Two drumsticks on each toy, so 100,000 of these pins a year, each holding a stick to a hand. The hand is steel sheet 0.3 mm thick with a 1.6 mm hole. The stick is a close-wound coil of 0.35 mm stainless wire, 2.3 mm outside and 12 mm long; a bead covers its last 3 mm, and the coil between must stay free to bend at each beat. The bead's centre is 13.8 mm from the sheet. A finger may push it aside with 0.5 N, which makes 7 N mm at the hand. The joint must survive two to three beats a second, and no lead is allowed.

The coil's bore is 2.3 - 2 × 0.35 = 1.6 mm, so a 1.5 mm pin leaves 0.05 mm all round, a good gap for lead-free solder. Brass C260 takes solder well.

The pin reaches 3 mm into the coil. With another 3 mm inside the bead, half of the 12 mm stays free to bend. Its tip is chamfered so that the coil slides on.

A collar 3 mm across and 0.5 mm thick seats on the sheet and gives the coil a square stop. The pin is cut from 1.5 mm wire and only the collar is upset, so one heading blow makes it. The finger's 7 N mm bends the shank at about 21 MPa.

Behind the sheet, the tail is staked to 2.4 mm across and 0.35 mm high. That is done after soldering, which keeps the heat away from the painted hand.

The model, in CadQuery:

```python
"""Stick pin."""

import cadquery as cq

PIN_D = 1.5
RIVET_D, RIVET_H = 2.4, 0.35  # a tail once it is staked
STUD_D = 3.0
PIN_COLLAR = 0.5
ARM_PLATE_T = 0.3
STICK_PIN_L = 3.0  # the coil is soldered on its pin and in its bead, with lead-free solder


def rod(d, z0, z1):
    return cq.Workplane("XY", origin=(0, 0, min(z0, z1))).circle(d / 2).extrude(abs(z1 - z0))


def rivet_tail(z, closed):
    """A tail that points down from z: staked flat, or as long as it is before."""
    if closed:
        return rod(RIVET_D, z - RIVET_H, z)
    return rod(PIN_D, z - RIVET_H * (RIVET_D / PIN_D) ** 2, z)


def lead_in(part, ends, size=0.2):
    """Chamfers the lowest ("<Z") or highest (">Z") end."""
    for end in ends:
        part = part.faces(end).edges().chamfer(size)
    return part


closed = True

pin = lead_in(rod(PIN_D, -ARM_PLATE_T, PIN_COLLAR + STICK_PIN_L), [">Z"])
pin = pin.union(rod(STUD_D, 0, PIN_COLLAR))
pin = pin.union(rivet_tail(-ARM_PLATE_T, closed))

result = pin
```
